The rod carries an air cylinder's force to the load: 5,450 N pushing and 4,580 N pulling, at up to 500 mm/s. Its datum is the shoulder against which the load's 3/4-16 coupling tightens; the threaded end's tip lies 28.6 mm ahead of it. Just behind, a 7/8 in spanner needs 12.7 mm of grip. With the rod retracted, a U-cup for a 25.4 mm rod begins 15.8 mm behind the shoulder, followed by a 25.42 mm bearing. A stack of piston and two aluminium sleeves, bored 18 mm and 72.8 mm long, starts 405.0 mm behind the shoulder; its bore opens to 21 mm at both ends, over 1.5 mm. The stack must stay on for life, with at most 2.9 mm standing out behind it. Fully out, 406 mm is unsupported. Make 5,000 a year.

C45 is turned, ground to 25.32 mm and hard chromed to 25.4 mm for the seal. Taken as a free cantilever 406 mm long, the rod buckles at about 63 kN, well above the push.

The spanner flats are 22.2 mm across and run out in 30° ramps. These end 15.4 mm behind the shoulder, 0.4 mm short of the seal, and let it slide on without a cut.

At the rear a 17.96 mm stub takes the stack. Push bears on the step in front of it: 5,450/157 mm² = 35 MPa. The stub's end is drilled 12 mm wide and 3 mm deep, then spread into the 21 mm chamfer, so nothing stands out. Pull bears there at 4,580/92 = 50 MPa. The neck behind the thread is 17 mm thick and has a 3.2 mm cross hole.

CAD program (CadQuery, mm):

```python
"""Piston rod."""

import math
import cadquery as cq

INCH = 25.4
STROKE = 14 * INCH
STROKE_PLUS = 0.5  # the stroke's tolerance is all plus, and the tie rods shorten the tube
TRAVEL = STROKE + STROKE_PLUS
ROD_SIZE = 1 * INCH
BODY_L = 17.75 * INCH
FRONT_T = 1.3 * INCH
REAR_T = 1.06 * INCH
ROD_CLOCK = -30
TUBE_L = BODY_L - FRONT_T - REAR_T
SPIGOT_H = 5
PISTON_L = TUBE_L - TRAVEL - 2 * SPIGOT_H
PISTON_BORE = 18
SPEAR_L = 24
CRIMP_D, CRIMP_L = 21, 1.5
CRIMP_HOLE_D, CRIMP_HOLE_L = 12, 3
ROD_D = ROD_SIZE - 0.08  # before chrome
ROD_THREAD = 0.75 * INCH
ROD_END_L = 1.125 * INCH
ROD_TIP_CHAMFER = 1.3
CENTRE_D, CENTRE_L = 5, 4.33  # 60 degree centre
NECK_D, NECK_L = 17, 6.4
CROSS_HOLE, CROSS_HOLE_AT = 3.2, 4.2
FLATS, FLATS_L = 0.875 * INCH, 0.5 * INCH
FLATS_RAMP = 30  # degrees
ROD_LEAD, ROD_LEAD_L = 0.8, 1.4
ROD_STANDOUT = 1.375 * INCH
ROD_L = ROD_STANDOUT + FRONT_T + SPIGOT_H + TRAVEL - SPEAR_L
STUB_D, STUB_L = PISTON_BORE - 0.04, PISTON_L + 2 * SPEAR_L

end = ROD_L + STUB_L
ramp = (ROD_D - FLATS / 2) / math.tan(math.radians(FLATS_RAMP))
mouth = math.sqrt(CRIMP_HOLE_D**2 + CRIMP_D**2 - STUB_D**2)

# (diameter, z) corners
corners = [
    # Threaded end on its neck
    (0, CENTRE_L - ROD_END_L),
    (CENTRE_D, -ROD_END_L),
    (ROD_THREAD - 2 * ROD_TIP_CHAMFER, -ROD_END_L),
    (ROD_THREAD, ROD_TIP_CHAMFER - ROD_END_L),
    (ROD_THREAD, -NECK_L),
    (NECK_D, -NECK_L),
    (NECK_D, 0),
    # Rod
    (ROD_D - 2 * ROD_LEAD, 0),
    (ROD_D, ROD_LEAD_L),
    (ROD_D, ROD_L),
    # Stub for piston and spears; its hollow end is spread into the rear spear
    (STUB_D, ROD_L),
    (STUB_D, end - CRIMP_L),
    (CRIMP_D, end),
    (mouth, end),
    (CRIMP_HOLE_D, end - CRIMP_L),
    (CRIMP_HOLE_D, end - CRIMP_HOLE_L),
    (0, end - CRIMP_HOLE_L),
]
part = (
    cq.Workplane("XZ")
    .polyline([(d / 2, z) for d, z in corners])
    .close()
    .revolve(360, (0, 0, 0), (0, 1, 0))
)

cross_hole = (
    cq.Workplane("YZ")
    .center(0, -CROSS_HOLE_AT)
    .circle(CROSS_HOLE / 2)
    .extrude(NECK_D, both=True)
    .rotate((0, 0, 0), (0, 0, 1), -ROD_CLOCK)
)
part = part.cut(cross_hole)

# Spanner flats, which run out in ramps that the rod seal slides over
flat = (
    cq.Workplane("YZ")
    .polyline([(FLATS / 2, 0), (ROD_D, 0), (ROD_D, FLATS_L + ramp), (FLATS / 2, FLATS_L)])
    .close()
    .extrude(ROD_D, both=True)
)
part = part.cut(flat).cut(flat.mirror("XZ"))

result = part
```
